A small gear turns freely on another gear's shaft inside a steering servo. It links the wheel driven by the motor to the next wheel in the train.

From the bush face on which it runs (height 0, mm):

- Shaft: 2.475 across, hardened and ground, lowered in from above
- The shaft's 3.3 mm collar rests on the gear's top at 2.7
- Motor-driven wheel to carry: 1.0 thick, from 0 to 1.0
- Wheel to drive: 44 teeth, module 0.3, 20°, shift −0.4, face 1.3 to 2.7, axis 8.7 away
- Stall torque 0.057 N m; 7,980 rpm unloaded
- Grease lubrication; the bore must still run freely once the wheel is on
- 2,000 pieces a year

At 8.7 mm from a 44-tooth wheel, module 0.3 leaves 58 - 44 = 14 teeth, with a shift of +0.4 to match. The root circle is 3.69 mm, so a 2.50 mm bore leaves a wall of about 0.6 mm.

The lowest 1.0 mm of the teeth is turned down to 4.4 mm and pressed into a matching toothed hole in the wheel. The flanks carry the torque, and the full teeth above seat on the wheel. Pressing closes the bore slightly at that end, so it starts with 0.025 mm of play on the shaft.

Tooth force at stall is only 0.057 N m / 2.1 mm = 27 N. Tempered 42CrMo4 bears that without hardening, so the reamed bore keeps its size. Outside, stub and bore are turned in one holding before hobbing. A 0.2 mm chamfer at the top guides the shaft in.

The model, in build123d:

```python
"""First pinion."""

import math
from build123d import *

PINION_1 = (0.3, 14, 0.4, 0.01)
PRESSURE_ANGLE = 20
WHEEL_1_W = 1.0
WHEEL_2_W = 1.4
GEAR_GAP = 0.3
GEAR_1_BORE = 2.5


def pitch_d(gear):
    return gear[0] * gear[1]


def tip_d(gear):
    return gear[0] * (gear[1] + 2 + 2 * gear[2])


def root_d(gear):
    return gear[0] * (gear[1] - 2.5 + 2 * gear[2])


PINION_1_L = WHEEL_1_W + GEAR_GAP + WHEEL_2_W
LEAD_IN = 0.2


def tan(degrees):
    return math.tan(math.radians(degrees))


def polar(radius, degrees):
    return radius * math.cos(math.radians(degrees)), radius * math.sin(math.radians(degrees))


def level(z):
    return Plane.XY.offset(z)


def rod(x, y, d, z0, z1):
    """A round bar from z0 up to z1: a boss, or a hole when it is subtracted."""
    return Solid.make_cylinder(d / 2, z1 - z0, Plane((x, y, z0)))


def lead_in(x, y, d, z, way, size=LEAD_IN):
    """The chamfer at a hole's mouth, on a face that looks up (way 1) or down (-1)."""
    return Solid.make_cone(d / 2 + size, d / 2, size, Plane((x, y, z), z_dir=(0, 0, -way)))


def half_tooth(gear, radius):
    """Half the angle that an involute tooth fills at this radius."""
    module, _, shift, thinning = gear
    involute = lambda a: math.tan(a) - a
    base = pitch_d(gear) / 2 * math.cos(math.radians(PRESSURE_ANGLE))
    thickness = module * (math.pi / 2 + 2 * shift * tan(PRESSURE_ANGLE)) - thinning
    return math.degrees(thickness / pitch_d(gear) + involute(math.radians(PRESSURE_ANGLE)) - involute(math.acos(min(1, base / radius))))


def gear_outline(gear, outside=None, inside=None, thinner=0.0):
    """Involute teeth with rounded roots, the first one on +x; outside and inside cut them short."""
    tip, root, step = (outside or tip_d(gear)) / 2, (inside or root_d(gear)) / 2, 360 / gear[1]
    foot = root if inside else root + 0.36 * gear[0]
    flank = [(r, half_tooth(gear, r) - math.degrees(thinner / 2 / r)) for r in (foot, 0.55 * foot + 0.45 * tip, tip)]
    foot_angle, tip_angle = flank[0][1], flank[-1][1]
    arcs = [[(r, side * a) for r, a in flank] for side in (-1, 1)]
    arcs += [[(tip, -tip_angle), (tip, 0), (tip, tip_angle)], [(foot, foot_angle), (root, step / 2), (foot, step - foot_angle)]]
    face = Face(Wire([Edge.make_three_point_arc(*[polar(r, k * step + a) for r, a in arc]) for k in range(gear[1]) for arc in arcs]))
    return face if face.normal_at().Z > 0 else -face


def stub_d(pinion):
    """A pinion's teeth are turned down to this where they sit in its wheel."""
    return round(pitch_d(pinion) + 0.7 * pinion[0], 1)


def pinion_teeth(gear, bottom, top, stub_z, stub_l):
    """A pinion's teeth run on as stubs into its wheel"""
    with BuildPart() as part:
        extrude(level(bottom) * gear_outline(gear), top - bottom)
        with BuildSketch(level(stub_z)):
            Circle(tip_d(gear))
            Circle(stub_d(gear) / 2, mode=Mode.SUBTRACT)
        extrude(amount=stub_l, mode=Mode.SUBTRACT)
    return part.part


with BuildPart() as part:
    add(pinion_teeth(PINION_1, 0, PINION_1_L, 0, WHEEL_1_W))
    add([rod(0, 0, GEAR_1_BORE, 0, PINION_1_L), lead_in(0, 0, GEAR_1_BORE, PINION_1_L, 1)], mode=Mode.SUBTRACT)

result = part.part
```
